A hub joins a hydraulic wheel motor's shaft to a bought steel wheel on an orchard vehicle. Distances run outward from the large end of the shaft's taper.

- Shaft: taper 1:10, 35 mm at the large end, 40 mm long. Its key is 10 mm wide and reaches 19.5 mm from the axis. An M20 x 1.5 nut on a 44 mm washer pulls the hub on.
- Wheel: disc 6 mm thick, its inner face at 43 mm, centre hole 94 mm, five holes for M12 studs on a 140 mm circle.
- Tyre: 285 mm radius, its middle at 22 mm.
- Loads: 750 N m of torque if a wheel jams; 5.6 kN upward on a bump with 1.3 kN sideways at the tread.
- The wheel is changed in the field, in mud.

Yearly need: 120.

The taper should carry the torque by friction, with the key as a safeguard. At a friction of 0.15 and a mean radius of 16.4 mm, 750 N m needs 61 kN of pull from the nut, about 245 N m on the spanner. To let the nut pull fully, the hub starts 2 mm along the taper and ends 3 mm beyond its small end.

Side force and bump bend the flange with about 490 N m. At the 64 mm boss a 12 mm flange then sees some 200 MPa, which C45 bears, and a 4 mm fillet eases the corner.

A 93.8 mm spigot, 8 mm high, centres the wheel and holds it while the nuts are started. Its 60 mm recess makes room for washer and nut. Five 13 mm holes are reamed for knurled studs, which stay put when a wheel is changed.

The hub is turned from a sawn disc and broached for the key. Zinc plating keeps rust off the wheel's seat.

The part in CadQuery (millimetres):

```python
"""Wheel hub. z runs outward from the hub's inner end, which lies 2 mm outward of the taper's large end.
TAPER_AT, HUB_AT and HUB_FACE count from a point 183 mm inboard of that large end."""

import cadquery as cq

STUD_PCD = 140
STUDS = 5
RIM_BORE = 94
SHAFT_D = 35
TAPER = 0.1
TAPER_AT = 183
KEY_W = 10
KEY_H = 8
KEY_FLOOR = 11.5
HUB_AT, HUB_L, HUB_D, HUB_T, HUB_BOSS, SPIGOT_H, HUB_RECESS = 185, 41, 168, 12, 64, 8, 60
HUB_FACE = HUB_AT + HUB_L
STUD_SEAT = 13


def taper_r(u):
    return SHAFT_D / 2 - (u - TAPER_AT) * TAPER / 2


KEYWAY_W, KEYWAY_TO = KEY_W + 0.04, KEY_FLOOR + KEY_H + 0.3

boss, rim, spigot, back = HUB_BOSS / 2, HUB_D / 2, RIM_BORE / 2 - 0.1, HUB_L - HUB_T
root_r = 4

hub = (
    cq.Workplane("XZ")
    .moveTo(taper_r(HUB_AT), 0)
    .lineTo(boss - 1, 0)
    .lineTo(boss, 1)
    .lineTo(boss, back - root_r)
    .tangentArcPoint((boss + root_r, back), relative=False)
    .lineTo(rim - 1, back)
    .lineTo(rim, back + 1)
    .lineTo(rim, HUB_L)
    .lineTo(spigot, HUB_L)
    .lineTo(spigot, HUB_L + SPIGOT_H - 1)
    .lineTo(spigot - 1, HUB_L + SPIGOT_H)
    .lineTo(HUB_RECESS / 2, HUB_L + SPIGOT_H)
    .lineTo(HUB_RECESS / 2, HUB_L)
    .lineTo(taper_r(HUB_FACE), HUB_L)
    .close()
    .revolve(360, (0, 0, 0), (0, 1, 0))
)

keyway = cq.Workplane("XY").box(KEYWAY_TO, KEYWAY_W, HUB_L, centered=(False, True, False))
stud_holes = (
    cq.Workplane("XY", origin=(0, 0, HUB_L))
    .polarArray(STUD_PCD / 2, 0, 360, STUDS)
    .circle(STUD_SEAT / 2)
    .extrude(-HUB_T)
)

result = hub.cut(keyway).cut(stud_holes)
```
